Please design the lower front body of a 100 N linear actuator, 5,000 a year. It guides the drive and carries the mounting. x is from the rear, z from the underside, y from the middle.

- Rod axis: z 9.6. A slider 3 mm long, with wings to y ±5.25 between z 6.1 and 10.75, travels 30 mm from x 15.5. Hold it against 64 mNm.
- Rear joint at x 15.5: four 1.6 mm tapping screws at y ±5.8, z 2 and 12.7, reaching x 20.9. A bearing retainer presses here with 135 N. The gear housing behind has two tongues, 0.85 mm thick and flush with the sides, that reach x 19.2 between z 4.8 and 10.3.
- Rod guide: 8.5 mm, pressed in from x 53.5. The nut can strike it.
- Sensor track: underside at z 4. Its three 0.5 mm leads rise at x 50.3 to 51.9, on the +y side.
- Motor above: 12 mm, axis z 20.3. Its two 0.7 mm leads need a hold near x 51, z 20.3, on the -y side. Its cover meets you at z 14.4 and has slots 2 mm wide at x 22.2 to 24.2.
- Front cap: held by an M1.6 screw across at x 55.2, z 16.9.
- Underside: M2.5 threads at x 23, 35 and 47.
- Label: 29.6 x 10 mm, on the side, centred on x 37.7, z 6.7.

The rod's head comes back to x 58. Splashes occur.

The slider's long channels and the tight guide seat decide how this part is made. It is moulded in PA6-GF30 as a trough open to the top and rear, so the core lifts out and the drive slides in.

Two blades on the mould's rear slide form the channels. Their 0.6° draft lowers the roof by 0.35 mm over 33 mm. I set the fit at the front, 0.1 mm above the wings, and accept more play at the rear. Rails below and keepers above stop the slider turning or lifting.

Draft would spoil a press fit, so the guide's seat is drilled to 8.4 mm, 2.8 deep. The drill's 118° shoulder takes the nut's blow.

Blind brass inserts, 3.5 mm across, sit in 6.4 mm blocks that also carry the track. Screw pilots are 1.25 mm. Keys stand in the cover's slots, with flanges that lap the edges from behind. Grooves from below core the thick banks under the channels.

CAD program (CadQuery, mm):

```python
"""Main case."""

import math
import cadquery as cq

LENGTH, HEIGHT, WIDTH = 57.5, 29.9, 15
HALF = WIDTH / 2
SIDES = (-1, 1)
DRAFT = 0.6
WALL = 1
EDGE = 0.5                      # chamfer on the outer edges
GAP = 0.1                       # play in the stepped seams
PILOT_PLAY = 0.05               # round the gear housing's tongues
ROD_Z = 9.6
MOTOR_Z = 20.3
SEAM_Z = 14.4                   # main case to motor cover
CASE_X = 15.5
CAP_X = 52.8
WIDE_TONGUE_X, WIDE_TONGUE_Z, WIDE_TONGUE_T = 19.2, (4.8, 10.3), 0.85
LAP = 0.8
SCREW_D = 1.6
SCREW_PILOT = 1.25
SCREW_Y = 5.8
LOW_SCREW = (2, 4.9, 16)
MID_SCREW = (12.7, 2.9, 18)
SIDE_SCREW_X = 55.2
SIDE_SCREW_Z = 16.9
FLOOR, TROUGH_Y = 1.7, 5.8
RAIL_Y, RAIL_TOP, RAIL_END = 3.05, 6, 49.7      # the slider's wings lie on the rails
KEEPER_Y, KEEPER_TOP, KEEPER_END = 4.3, 12.2, 52.4      # and the keepers hold them down
WAY_Y, WAY_Z = (3.85, 5.8), (3.5, 11.2)         # mouth of the way under each keeper; its draft closes it toward the front
CORING_X, CORING_Y, CORING_TOP = (22.5, 52.5), (4.1, 6.1), 2.6      # grooves under the ways
SADDLE_X, SADDLE_Y, SADDLE_TOP = 22.2, 6.1, 17
LIP_Y = 6.4
KEY_X, KEY_Y, KEY_TOP = (22.2, 24.2), (6.05, 7), 21.8
KEY_LAP, KEY_LAP_Y = 0.4, 6.75                  # flanges behind the edges of the slot
LUG_Y, LUG_TOP = ((-6.4, -4.4), (0.3, 3.75)), 18.6
HOOK_Y, HOOK_FOOT = (5.1, 5.75), 9.8            # slot for the sensor's leads
POST_X, POST_TOP, HORN_Y = (50.6, 51.8), 21.6, 5.4          # post with a horn for the motor's leads
MOUNT_XS, MOUNT_BLOCK = (23, 35, 47), 6.4       # three M2.5 mounting threads in the bottom face
INSERT_D = 3.5
INSERT_L = 3.5
INSERT_WAIST_D, INSERT_WAIST = 3.1, (1.3, 2.2)  # the plastic keys into it
LABEL_X = 37.7
LABEL_Z = 6.7
RECESS_SIZE, RECESS_R, RECESS_DEPTH = (31.4, 11.2), 1.4, 0.45
CAP_WALL = 0.8
MOTOR_D = 12
MOTOR_LEAD_D = 0.7
TRAVEL = 30
NUT_L = 8
SLIDER_L = 3
SLIDER_CHAMFER = 0.3
SLIDE_PLAY = 0.1
GUIDE_D = 8.4
GUIDE_SEAT_L = 2.8
ROD_HOLE_D = 7.2
DRILL_POINT = 118                               # of the seat's shoulder
TRACK_Z = 4
MOTOR_AXIS, SCREW_AXIS = (0, MOTOR_Z), (0, ROD_Z)
GUIDE_X = CASE_X + NUT_L + TRAVEL
GUIDE_CONE = 1 / math.tan(math.radians(DRILL_POINT / 2))    # length of the shoulder for each millimetre of radius
WING_Z = (RAIL_TOP + SLIDE_PLAY, WAY_Z[1] - (TRAVEL + SLIDER_L) * math.tan(math.radians(DRAFT)) - SLIDE_PLAY)


def across(x):
    """Workplane square to the rod, with coordinates (y, z)."""
    return cq.Workplane("YZ", origin=(x, 0, 0))


def block(x, y, z):
    """Box between three pairs of limits."""
    return cq.Workplane("XY").box(abs(x[1] - x[0]), abs(y[1] - y[0]), abs(z[1] - z[0])).translate((sum(x) / 2, sum(y) / 2, sum(z) / 2))


def drafted(x, y, z, r=0):
    """Block with drafted sides that narrows from z[0] to z[1]."""
    outline = cq.Sketch().rect(abs(x[1] - x[0]), abs(y[1] - y[0]))
    if r:
        outline = outline.vertices().fillet(r).reset()
    return cq.Workplane("XY", origin=(sum(x) / 2, sum(y) / 2, z[0])).placeSketch(outline).extrude(z[1] - z[0], taper=DRAFT)


def bore(d, x, *centres):
    """Cylinders along the rod's direction at each (y, z)."""
    return across(x[0]).pushPoints(centres).circle(d / 2).extrude(x[1] - x[0])


def lead_in(d, x, *centres, size=0.3):
    """Chamfers for the mouths of bores that open at x."""
    return across(x).pushPoints(centres).circle(d / 2 + size).extrude(size, taper=45)


def both(y):
    return -y, y


def pair(screw):
    """The (y, z) of a row of two case screws."""
    return [(s * SCREW_Y, screw[0]) for s in SIDES]


def pilot_end(screw):
    return screw[1] + screw[2] + 0.6


def lean(height, angle=DRAFT):
    return height * math.tan(math.radians(angle))


def insert_seat():
    """Outside of a threaded insert with its mouth on z = 0, and the hole of its core pin."""
    r, waist = INSERT_D / 2, INSERT_WAIST_D / 2
    return (
        cq.Workplane("XZ")
        .polyline([
            (0, 0), (r, 0), (r, INSERT_WAIST[0]), (waist, INSERT_WAIST[0]), (waist, INSERT_WAIST[1]), (r, INSERT_WAIST[1]),
            (r, INSERT_L), (waist, INSERT_L), (waist, TRACK_Z), (0, TRACK_Z),
        ])
        .close()
        .revolve(360, (0, 0), (0, 1))
    )


def slider_ways():
    """The two channels in which the slider's wings run."""
    return (
        across(CASE_X)
        .pushPoints([(s * sum(WAY_Y) / 2, sum(WAY_Z) / 2) for s in SIDES])
        .rect(WAY_Y[1] - WAY_Y[0], WAY_Z[1] - WAY_Z[0])
        .extrude(GUIDE_X - CASE_X, taper=DRAFT)
    )


machined = True

case = (
    block((CASE_X, LENGTH), both(HALF), (0, SEAM_Z))
    .edges()
    .filter(lambda e: e.Center().x > CASE_X + 1 and e.Center().z < SEAM_Z - 1)
    .chamfer(EDGE)
)
# Trough for the nut, open to the rear and the top
case = case.cut(drafted((0, GUIDE_X + 0.2), both(TROUGH_Y), (SEAM_Z, FLOOR)))

# Rails and keepers, between which the slider can neither turn nor lift
back, under = KEEPER_Y + 0.3, WING_Z[1] - 0.2
bank = (
    across(CASE_X)
    .polyline([
        (RAIL_Y - lean(RAIL_TOP - FLOOR), FLOOR), (LIP_Y, FLOOR), (LIP_Y, KEEPER_TOP), (KEEPER_Y, KEEPER_TOP),
        (KEEPER_Y, under), (back, under), (back, RAIL_TOP), (RAIL_Y, RAIL_TOP),
    ])
    .close()
    .extrude(GUIDE_X + 0.3 - CASE_X)
)
case = (
    case.union(bank)
    .union(bank.mirror("XZ"))
    .cut(slider_ways())
    .cut(block((RAIL_END, GUIDE_X), both(back), (TRACK_Z - GAP, RAIL_TOP)))
    .cut(block((KEEPER_END, GUIDE_X), both(HOOK_Y[1]), (under, KEEPER_TOP)))
)
# The sensor's leads are hooked behind the end of the keeper at +y
case = case.cut(block((RAIL_END, GUIDE_X), HOOK_Y, (HOOK_FOOT, KEEPER_TOP)))

# Rib behind which the retainer lies, and blocks that hold the mounting inserts and carry the sensor track
case = case.union(block((CASE_X, CASE_X + WALL), both(RAIL_Y + 0.3), (FLOOR, TRACK_Z)))
for x in MOUNT_XS:
    case = case.union(block((x - MOUNT_BLOCK / 2, x + MOUNT_BLOCK / 2), both(RAIL_Y + 0.3), (FLOOR, TRACK_Z)))
    case = case.cut(insert_seat().translate((x, 0, 0)))     # the core holds each insert on its pin

# The upper screw bosses rise into a saddle for the motor
for s in SIDES:
    case = case.union(drafted((CASE_X - 1, SADDLE_X), (s * KEEPER_Y, s * SADDLE_Y), (KEEPER_TOP, SADDLE_TOP)))
for s, end in zip(SIDES, (LENGTH - CAP_WALL, CAP_X)):
    case = case.union(block((CASE_X, end - GAP), (s * TROUGH_Y, s * LIP_Y), (SEAM_Z, SEAM_Z + LAP)))
case = (
    case.union(block((GUIDE_X + 0.2, LENGTH - CAP_WALL - GAP), (-LIP_Y, LUG_Y[1][1]), (SEAM_Z, SEAM_Z + LAP)))
    .cut(block((0, CASE_X), both(HALF), (0, HEIGHT)))
    .cut(bore(MOTOR_D + 2 * GAP, (CASE_X, SADDLE_X), MOTOR_AXIS))
)

# Lead-in for the slider, on the rails and between the keepers
case = case.cut(
    cq.Workplane("XZ")
    .polyline([(CASE_X, RAIL_TOP - EDGE), (CASE_X + EDGE, RAIL_TOP), (CASE_X, RAIL_TOP)])
    .close()
    .extrude(KEEPER_Y, both=True)
)
mouth = KEEPER_Y + SLIDER_CHAMFER
case = case.cut(
    cq.Workplane("XY", origin=(CASE_X, 0, under))
    .polyline([(0, -mouth), (EDGE, EDGE - mouth), (EDGE, mouth - EDGE), (0, mouth)])
    .close()
    .extrude(SADDLE_TOP - under)
)
for screw in (LOW_SCREW, MID_SCREW):
    case = case.cut(bore(SCREW_PILOT, (CASE_X, pilot_end(screw)), *pair(screw)))
    case = case.cut(lead_in(SCREW_PILOT, CASE_X, *pair(screw), size=0.2))

# Keys that stand in the motor cover's slots, with flanges that close them from behind
for lap, outer in ((-GAP, KEY_Y[1]), (KEY_LAP, KEY_LAP_Y)):
    for s in SIDES:
        case = case.union(drafted((KEY_X[0] - lap, KEY_X[1] + lap), (s * KEY_Y[0], s * outer), (SEAM_Z, KEY_TOP + lap)))

# The motor's leads lie on this post, between its horn and the motor cover, well above the slider
case = case.union(drafted(POST_X, (-LIP_Y, -KEEPER_Y), (KEEPER_TOP, POST_TOP)))
case = case.cut(block(POST_X, (-HALF, -HORN_Y), (MOTOR_Z - MOTOR_LEAD_D, POST_TOP)))

# Lugs for the side screw: one tapped M1.6, one with a clearance hole and a wall behind the cap's seam
for y in LUG_Y:
    case = case.union(drafted((GUIDE_X + 0.2, LENGTH - CAP_WALL - GAP), y, (SEAM_Z, LUG_TOP)))
case = case.union(drafted((sum(POST_X) / 2, SIDE_SCREW_X), (-LIP_Y, -TROUGH_Y), (SEAM_Z, LUG_TOP)))
for y, d in zip(LUG_Y, (SCREW_D + 0.1, SCREW_D if machined else SCREW_PILOT)):
    case = case.cut(cq.Workplane("XZ", origin=(SIDE_SCREW_X, y[0], SIDE_SCREW_Z)).circle(d / 2).extrude(y[0] - y[1]))

# Seat of the rod guide, drilled from the rear
case = case.cut(bore(ROD_HOLE_D, (GUIDE_X, LENGTH), SCREW_AXIS))
if machined:
    case = case.cut(bore(GUIDE_D, (GUIDE_X, GUIDE_X + GUIDE_SEAT_L), SCREW_AXIS))
    case = case.cut(lead_in(GUIDE_D, GUIDE_X + 0.1, SCREW_AXIS, size=0.25))
    case = case.cut(cq.Workplane(obj=cq.Solid.makeCone(
        GUIDE_D / 2, 0, GUIDE_CONE * GUIDE_D / 2, cq.Vector(GUIDE_X + GUIDE_SEAT_L, *SCREW_AXIS), cq.Vector(1, 0, 0))))

# The front wall and the banks under the ways are cored from below
for s in SIDES:
    case = case.cut(drafted((GUIDE_X + WALL + 0.1, LENGTH - WALL), (s * 0.6, s * TROUGH_Y), (0, ROD_Z - GUIDE_D / 2 - WALL), 0.4))
    case = case.cut(drafted(CORING_X, [s * y for y in CORING_Y], (0, CORING_TOP), 0.4))

# Label recesses, and seats that pilot the gear housing's tongues
recess = (
    cq.Workplane("XZ", origin=(LABEL_X, HALF, LABEL_Z))
    .placeSketch(cq.Sketch().rect(*RECESS_SIZE).vertices().fillet(RECESS_R).reset())
    .extrude(RECESS_DEPTH, taper=45)
)
seat = block(
    (CASE_X, WIDE_TONGUE_X + GAP),
    (HALF - WIDE_TONGUE_T - PILOT_PLAY, HALF),
    (WIDE_TONGUE_Z[0] - PILOT_PLAY, WIDE_TONGUE_Z[1] + PILOT_PLAY),
)
for tool in (recess, seat):
    case = case.cut(tool).cut(tool.mirror("XZ"))

result = case
```
